In twelve slots of a motor's stator the two coil layers belong to different phases, and this part insulates one from the other. Radii are from the motor's axis. The inner layer ends at 74 and the outer one begins at 75.2. The lined slot is 7.1 mm wide at 74.7 and gains 0.17 mm for each millimetre outward. The iron is 82 mm long and its slot lining stands out 3 mm at each end. From there a paper ring, with its outside at radius 74.65, carries on between the layers in the end turns, and no gap may open at the change-over. The inverter's link is 600 V and the winding is class F, soaked in resin. It is tucked in by hand during winding, 60,000 a year.

A flat strip would leave a path round its edges, where a wire of one layer could touch the other. So the separator is a shallow U that caps the outer layer: its floor lies at radius 74.68 and its lips reach 3 mm outward between the coil and the slot's lining.

The gap between the layers is only 1.2 mm, so I take 0.3 mm polyester film faced with aramid paper. It is cut flat and its lips are folded hot. The U is 88 mm long, as far as the lining goes. From each end a flat tongue, 5.3 mm wide, runs on another 2.5 mm and laps over the outside of the paper ring, which closes the change-over.

The model, in FreeCAD:

```python
"""Slot separator. A tongue at each end laps over the ring in the end turns.

It lies along z, with x outward from the motor's axis; z = 0 is 2 mm inside the iron's end.
"""

import math
import FreeCAD as App
import Part
from FreeCAD import Vector

SHEET = 0.5
SHEETS = 156
STACK = SHEET * SHEETS  # the iron without its end sheets, which add 2 mm at each end; the die closes it to this height within 0.25, not to a count
SLOTS = 36
TOOTH_W = 5.2
LINER_T = 0.3
LINER_PLAY = 0.08
LINER_CUFF = 5  # the lining beyond STACK: 2 mm in the end sheets and 3 mm outside the iron
LINING = LINER_PLAY + LINER_T
DIVIDER_R, DIVIDER_LIP, DIVIDER_TONGUE = 74.68, 3, 2.5  # the separator that caps the outer layer where a slot holds two phases


def tan(degrees):
    return math.tan(math.radians(degrees))


def prism(corners, z, height):
    """A prism from z up, through corners (x, y) or (x, y, radius)."""
    points = [Vector(c[0], c[1], z) for c in corners]
    solid = Part.Face(Part.makePolygon(points + points[:1])).extrude(Vector(0, 0, height))
    for x, y, radius in (c for c in corners if len(c) == 3):
        middle = Vector(x, y, z + height / 2)
        edges = [e for e in solid.Edges if e.CenterOfMass.distanceToPoint(middle) < 1e-4]
        solid = solid.makeFillet(radius, edges)
    return solid


def slot_half(r, inset=0.0):
    """Half a slot's width between parallel teeth."""
    return r * tan(180 / SLOTS) - (TOOTH_W / 2 + inset) / math.cos(math.pi / SLOTS)


def both_sides(half):
    return [*half, *[(c[0], -c[1], *c[2:]) for c in reversed(half)]]


def divider_corners():
    """A shallow U whose lips lie between the outer layer and the liner."""
    floor, lip, bend = DIVIDER_R + LINER_T, DIVIDER_R + DIVIDER_LIP, LINER_T
    outer = both_sides([(lip, slot_half(lip, LINING)), (DIVIDER_R, slot_half(DIVIDER_R, LINING), bend + LINER_T)])
    inner = both_sides([(lip, slot_half(lip, LINING + LINER_T)), (floor, slot_half(floor, LINING + LINER_T), bend)])
    return outer + inner[::-1]


def tongue_half():
    return slot_half(DIVIDER_R, LINING + 3 * LINER_T)


separator = prism(divider_corners(), -LINER_CUFF, STACK + 2 * LINER_CUFF)
tongues = Part.makeBox(
    LINER_T,
    2 * tongue_half(),
    STACK + 2 * (LINER_CUFF + DIVIDER_TONGUE),
    Vector(DIVIDER_R, -tongue_half(), -LINER_CUFF - DIVIDER_TONGUE),
)

result = separator.fuse(tongues).removeSplitter()
Part.show(result)
```
